- One bracket design has to serve as both foot and cap of a robot's arm mast, joining two upright plates.
- The plates are 24 wide, with inner faces 31.8 apart.
- As foot: four M4 screws into the deck, at ±8 fore and aft and ±8 across from the mast's centre. M4 screws join each plate 25 above the deck, at ±8 fore and aft. A pinion turns between the plates, down to 32 above the deck.
- As cap: M4 screws at −8, 0 and +8 in one row; the middle one is a link's pivot. A gear comes within 15 of this row from below.
- The link swings out forward between the plates, and a servo lead passes through the foot.
- Load: 0.61 N m tipping the mast forward in use, and up to 12 N m if a hand blocks the fingertips of a held-down robot while the lift servo stalls.
- Other M4 parts on an 8 mm grid should fit.
- 600 a year.

A U with its open sides facing fore and aft joins both plates and leaves the way free for link and lead. It is folded from 1.52 sheet of 5052-H32, which bends at 1.6 inside radius without cracking. Laser and brake need no special tool for 600 a year.

The outside width is 31.8, to fit between the plates. Each leg has three rows of M4 holes at 9, 17 and 25 from the web's outer face. The foot uses the row at 25 and the cap the one at 17, so one part does both jobs. The legs are 29 high: 3 short of the pinion at the foot, and 12 beyond the pivot row at the cap, again 3 clear of the gear.

In use the tipping load is modest: 0.61 N m over screws 16 apart is 38 N, or 19 N on each of two screws. Blocked fingertips make that 375 N, which M4 screws carry; whether the web stays straight is to be tested. The web has grid holes, two slots and a central 8.2 hole. The legs are about as high as the gap between them, so the second is folded under a gooseneck tool.

CAD program (FreeCAD, mm):

```python
"""U bracket."""

import FreeCAD as App
import Part
from FreeCAD import Vector

GRID = 8
HOLE = 4.4  # takes an M4 screw with the powder coat on
SHEET = 1.52
BEND_R = 1.6
BEND_OUT = BEND_R + SHEET
MAST_W = 3 * GRID
BRACKET_W, BRACKET_H, BRACKET_ROW, BRACKET_BORE, BRACKET_SLOT = 31.8, 29, 9, 8.2, 5.6
WEB_SLOT = 5.2
MAST_IN = BRACKET_W / 2


def bend_block(length, width, z, radius):
    """Block standing on z, with its two lower edges along x rounded."""
    block = Part.makeBox(length, width, BRACKET_H, Vector(-length / 2, -width / 2, z))
    edges = [e for e in block.Edges
             if abs(e.CenterOfMass.z - z) < 1e-4 and abs(e.CenterOfMass.x) < 1e-4]
    return block.makeFillet(radius, edges)


def hole(x, y, diameter, depth):
    return Part.makeCylinder(diameter / 2, depth, Vector(x, y, -depth / 2))


def slot(x, y, overall, depth):
    """Slot of width HOLE, long in y."""
    r = HOLE / 2
    z = -depth / 2
    low, high = y - overall / 2 + r, y + overall / 2 - r
    edges = [
        Part.LineSegment(Vector(x + r, low, z), Vector(x + r, high, z)).toShape(),
        Part.Arc(Vector(x + r, high, z), Vector(x, high + r, z), Vector(x - r, high, z)).toShape(),
        Part.LineSegment(Vector(x - r, high, z), Vector(x - r, low, z)).toShape(),
        Part.Arc(Vector(x - r, low, z), Vector(x, low - r, z), Vector(x + r, low, z)).toShape(),
    ]
    return Part.Face(Part.Wire(edges)).extrude(Vector(0, 0, depth))


def bracket_web_holes():
    depth = 4 * SHEET
    holes = [hole(x, y, HOLE, depth) for x in (-GRID, GRID) for y in (-GRID, 0, GRID)]
    holes += [slot(0, y, WEB_SLOT, depth) for y in (-GRID, GRID)]
    holes.append(hole(0, 0, BRACKET_BORE, depth))
    return holes


def bracket_leg_holes():
    """Holes through both legs, drawn with y as the height above the web's outside."""
    depth = 2 * BRACKET_W
    # the slot takes the place of the middle hole in the lowest row
    holes = [hole(i * GRID, BRACKET_ROW + k * GRID, HOLE, depth)
             for i in (-1, 0, 1) for k in (0, 1, 2) if (i, k) != (0, 0)]
    holes.append(slot(0, BRACKET_ROW + (BRACKET_SLOT - HOLE) / 2, BRACKET_SLOT, depth))
    return [h.rotated(Vector(0, 0, 0), Vector(1, 0, 0), 90) for h in holes]


outside = bend_block(MAST_W, 2 * MAST_IN, 0, BEND_OUT)
inside = bend_block(MAST_W + 2, 2 * (MAST_IN - SHEET), SHEET, BEND_R)
bracket = outside.cut(inside)

# upper corners of the legs
corners = [e for e in bracket.Edges
           if abs(e.CenterOfMass.z - BRACKET_H) < 1e-4
           and abs(abs(e.CenterOfMass.x) - MAST_W / 2) < 1e-4]
bracket = bracket.makeFillet(1.5, corners)

for tool in bracket_web_holes() + bracket_leg_holes():
    bracket = bracket.cut(tool)

result = bracket
Part.show(result)
```
